Upright at the motor end of a syringe pump's frame, taking the lead screw's thrust. Positions are (sideways from the middle, up from the foot), in mm.

- Stands against the end of an 80 x 20 base; M5 screws at (±30, 10).
- Locates two 8 mm guide rods at (±32, 49), which carry no thrust.
- A flange bearing bolts to the front face with M4 screws at (0, 30.5) and (0, 67.5), and must float slightly until it is centred.
- A 19 mm coupling turns in the plate, centred on (0, 49).
- M3 screws at (±32, 36) and (±32, 62) hold spacers for the motor's plate.
- Thrust 60 N both ways; 250 N rearward, away from the base, at a stall.
- Users want to see the drive through it.
- Our laser cuts plastics, not metal. 300 a year, used indoors.

Everything this plate does is a hole at a given place, so a flat sheet suits it. Clear acrylic, 10 mm thick, keeps the drive in view and can be cut on the shop's own laser.

The worst bending is at the base screws. There 250 N acts 39 mm higher on a section of 75 x 10 mm, the 86 mm width less two 5.5 mm holes: 9750 / 1250 = 7.8 MPa, low for acrylic.

A laser cut through 10 mm isn't true enough to locate the rods, so their holes are reamed to 8.1 mm in a jig, with a 0.4 mm countersink on one face. The bearing's holes are 4.5 mm, which lets its M4 screws float. A 22 mm hole clears the coupling by 1.5 mm all round and leaves 5.2 mm of plate to each bearing hole.

The width of 86 mm leaves 7 mm outside the rod holes. The plate is 96 mm high and has two spare 4 mm holes near its top.

CAD program (CadQuery, mm):

```python
"""Rear plate."""

import cadquery as cq

PLATE = 10
M3_CLEAR, M4_CLEAR, M5_CLEAR = 3.4, 4.5, 5.5
LEAD_IN = 0.4  # at the mouths of seats and threads
BASE_H = 20
BASE_SCREW_Y = 30
AXIS_Z = 49
ROD_Y = 32
ROD_HOLE = 8.1  # reamed: the rods are the dowels of all four plates
PLATE_W = 86
PLATE_TOP = 96
TOP_CORNER, FOOT_CORNER = 4, 2
SPACER_PITCH = 26
SPARE_D, SPARE_PITCH, SPARE_Z = 4, 26, 83
COUPLING_HOLE = 22
KFL_HOLES = 37
SIDES = (1, -1)

ROD_SPOTS = [(s * ROD_Y, AXIS_Z) for s in SIDES]
SPACER_SPOTS = [(y, z + s * SPACER_PITCH / 2) for y, z in ROD_SPOTS for s in SIDES]
BASE_SPOTS = [(s * BASE_SCREW_Y, BASE_H / 2) for s in SIDES]
KFL_SPOTS = [(0, AXIS_Z + s * KFL_HOLES / 2) for s in SIDES]
SPARE_SPOTS = [(s * SPARE_PITCH / 2, SPARE_Z) for s in SIDES]

plate = (
    cq.Workplane("XY")
    .box(PLATE_W, PLATE_TOP, PLATE, centered=(True, False, False))
    .edges("|Z and <Y").fillet(FOOT_CORNER)
    .edges("|Z and >Y").fillet(TOP_CORNER)
    .faces(">Z").workplane(origin=(0, 0, PLATE))
    .pushPoints(ROD_SPOTS).cskHole(ROD_HOLE, ROD_HOLE + 2 * LEAD_IN, 90)
    .pushPoints(SPACER_SPOTS).hole(M3_CLEAR)
    .pushPoints(BASE_SPOTS).hole(M5_CLEAR)
    .pushPoints([(0, AXIS_Z)]).hole(COUPLING_HOLE)
    .pushPoints(KFL_SPOTS).hole(M4_CLEAR)  # KFL08 flange bearing
    .pushPoints(SPARE_SPOTS).hole(SPARE_D)
)

result = plate
```
